A profile rail, 45 wide and 3,990 long, needs a straight stop along each flank, so that sideways load doesn't rest on its screws alone. With two rails in each of 20 machines a year, that makes 80 stops. Take the rail's seat as datum. The rail's flank is upright up to 12 above it. The guide block's underside runs 9.5 above it. The bar beneath is 70 wide, centred on the rail, and its top lies 0.5 above the seat. The finished gap for the rail is to be 45.25 wide. One block, 140 long with a steel body of 98 between its scrapers, presses sideways with up to 19 kN. The column is too long for the shop's mill.

A full-length shoulder milled from the bar would need a mill that takes the column. A separate strip doesn't: it is sawn from 10 × 6 flat bar in S355 and welded to the bar. Its flank is then ground together with the rail's seat, which takes off 0.3 and leaves 9.7.

At 6 thick it ends 6.5 above the seat. That lies on the upright part of the flank and stays 3 mm below the passing block. The pressure under one block's steel body is 19,000 / (98 × 6) = 32 MPa, so plain structural steel is enough.

The width leaves 2.7 mm of the bar free outside the strip, as a ledge for the weld. The strip is as long as the rail, 3,990, so the rail can be set against it anywhere.

CAD program (CadQuery, mm):

```python
"""Lift shoulder. z = 0 is its underside, on the bar's top, 0.5 above the rail's seat."""

import cadquery as cq

shoulder_w = 10
shoulder_t = 6
shoulder_stock = 0.3
lift_rail_holes = 38
rail_pitch = 105

holes_in_rail = lift_rail_holes

result = cq.Workplane("XY").box(
    shoulder_w - shoulder_stock, holes_in_rail * rail_pitch, shoulder_t, centered=False
)
```
